A hand valve and an air filter sit back to back midway between the two arms of a lifter's steel handle. This part joins them to the left arm, a 30 mm round tube whose centre is 231 mm from the middle and runs parallel to the valve's axis. Valve and filter share one G1/2 threaded nipple, 21 mm across, and tighten against the part from both sides; the valve has a hexagon of 30 mm across flats, the filter a 30 mm round boss. Together they weigh about 1 kg. Someone may pull on the valve along its axis with 200 N. Production is 200 lifters a year.

Valve and filter need two parallel faces and a hole, so a flat plate set square to the arms suits. It reaches from one arm only, which leaves the other side of the handle open for the hoses.

The plate is laser-cut from S235, 10 mm thick and 40 mm wide. Pulling the valve bends it about its thin side. At the arm that gives 200 N x 216 mm / 667 mm³ = 65 MPa, against a yield of 235 MPa. At 5 mm it would see 260 MPa and stay bent.

The free end is a half circle of 20 mm radius, so the valve's hexagon, 34.6 mm over its corners, bears fully. A 21.5 mm hole passes the nipple.

At the other end the plate is coped to the tube's 30 mm diameter. The cope fits round the arm, locates the plate for welding and gives a longer weld than a straight edge would. The laser cuts it with the outline, so the plate needs no other machining. It is powder-coated with the handle.

The part in OpenSCAD (millimetres):

```openscad
// Valve bracket. Reaches from the handle's left arm, round which it is coped, to the middle.

$fn = 96;

SIDE_T = 8;
INSIDE_HALF = 202;
OUTSIDE_HALF = INSIDE_HALF + SIDE_T;
HANDLE_D = 30;
HANDLE_PLATE_T = 6;
HANDLE_HALF = OUTSIDE_HALF + HANDLE_PLATE_T + HANDLE_D / 2;
VALVE_BRACKET_T = 10;
VALVE_BRACKET_WIDTH = 40;
VALVE_HOLE = 21.5;

module bracket() {
    linear_extrude(height = VALVE_BRACKET_T)
        difference() {
            union() {
                translate([-(HANDLE_HALF - 4), -VALVE_BRACKET_WIDTH / 2])
                    square([HANDLE_HALF - 4, VALVE_BRACKET_WIDTH]);
                circle(d = VALVE_BRACKET_WIDTH);
            }
            circle(d = VALVE_HOLE);
            translate([-HANDLE_HALF, 0])
                circle(d = HANDLE_D);
        }
}

bracket();
```
